The pull rod of a spring balancer ends in a ball joint, which has to be pinned between two lugs of a robot's arm.

From the outer face of the first lug, z = 0, going inward: first lug 0 to 24, gap to 50, second lug to 74. Both are bored 38. The ball is 22 wide with a 30 bore and sits in the middle of the gap. A loose sleeve, 38 outside and 30 inside, fills the second lug from the ball at 48 to 75, and a 48 mm washer with a 13.5 hole lies on its end. The first lug has three M6 threads on a 56 circle in a 74 mm spot face.

The pull swings between 8 and 17 kN. The ball must be held tight without squeezing the lugs together. Make 200 a year.

To hold the ball without loading the lugs, the pin clamps it against itself. It is 38 in the first lug and steps down to 30 at 26 mm, where the shoulder meets the ball. An M12 screw in the far end pulls washer and sleeve against the ball's other side. The pin ends at 74, 1 mm short of the sleeve, so the washer always bears on the sleeve.

A head 68 across and 8 thick takes three M6 screws into the first lug. They keep the pin from turning or walking out, while the sleeve is free to slide in the second lug.

Taken as a beam between the lugs' middles, 50 mm apart, the 30 mm section sees 17,000 × 50 / 4 = 213 N m, or about 80 MPa. Plain C45 carries that. The M12 thread is 26 deep and stops short of the most loaded section.

The pin is turned, drilled, tapped and blackened.

The part in FreeCAD (millimetres):

```python
"""Crank pin. z = 0 is the first lug's outer face; the pin runs inward toward -z, so the lugs' depths count as negative here, and the head stands on +z."""

import math
import FreeCAD as App
import Part
from FreeCAD import Vector

FIT = 0.04  # comes off the diameter of a spigot
PITCH = {3: 0.5, 4: 0.7, 5: 0.8, 6: 1, 8: 1.25, 10: 1.5, 12: 1.75, 16: 2, 20: 2.5}
CLEAR = {3: 3.4, 4: 4.5, 5: 5.5, 6: 6.6, 8: 9, 10: 11, 12: 13.5, 16: 17.5, 20: 22}
TAP_DRILL = {3: 2.5, 4: 3.3, 5: 4.2, 6: 5, 8: 6.8, 10: 8.5, 12: 10.2, 16: 14, 20: 17.5}


def polar(radius, angle):
    return radius * math.cos(math.radians(angle)), radius * math.sin(math.radians(angle))


def ring(count, circle, start=None):
    """Places on a bolt circle, half a step off the axes unless a start is given."""
    return [polar(circle / 2, (180 / count if start is None else start) + 360 * k / count) for k in range(count)]


def clearance(spots, size, z, deep):
    """Drills that go down from z."""
    return [Part.makeCylinder(CLEAR[size] / 2, deep, Vector(x, y, z - deep)) for x, y in spots]


def tapped(size, z, deep):
    """A threaded hole on the axis that goes up from z, with its tap drill two pitches deeper."""
    thread = Part.makeCylinder(size / 2, deep, Vector(0, 0, z))
    core = Part.makeCylinder(TAP_DRILL[size] / 2, deep + 2 * PITCH[size], Vector(0, 0, z))
    return thread.fuse(core)


LUG_GAP = 26
LUG_THICK = 24
CRANK_PIN_D = 30
LUG_BORE = 38
CRANK_RING = ring(3, 56, 180)
BALL_WIDE = 22


def broken(shape, corners, size=0.5):
    """A turned shape with its outside corners, given as (diameter, z), chamfered."""
    edges = [
        e for e in shape.Edges
        if isinstance(e.Curve, Part.Circle)
        and any(abs(e.Curve.Radius - d / 2) < 1e-4 and abs(e.Curve.Center.z - z) < 1e-4 for d, z in corners)
    ]
    return shape.makeChamfer(size, edges)


def stepped(outside, start=0):
    """A turned shape from steps (diameter, z where it ends)."""
    steps = []
    for d, end in outside:
        steps.append(Part.makeCylinder(d / 2, end - start, Vector(0, 0, start)))
        start = end
    return steps[0].multiFuse(steps[1:]).removeSplitter()


CRANK_PIN_LONG, CRANK_SHOULDER, CRANK_HEAD = LUG_GAP + 2 * LUG_THICK, LUG_THICK + (LUG_GAP - BALL_WIDE) / 2, 8
CRANK_PIN = broken(
    stepped([(CRANK_PIN_D - FIT, -CRANK_SHOULDER), (LUG_BORE - FIT, 0), (68, CRANK_HEAD)], start=-CRANK_PIN_LONG),
    [(CRANK_PIN_D - FIT, -CRANK_PIN_LONG), (LUG_BORE - FIT, -CRANK_SHOULDER), (68, 0), (68, CRANK_HEAD)],
)
CRANK_PIN_HOLES = [tapped(12, -CRANK_PIN_LONG, 26)] + clearance(CRANK_RING, 6, CRANK_HEAD, CRANK_HEAD)

result = CRANK_PIN.cut(CRANK_PIN_HOLES)
Part.show(result)
```
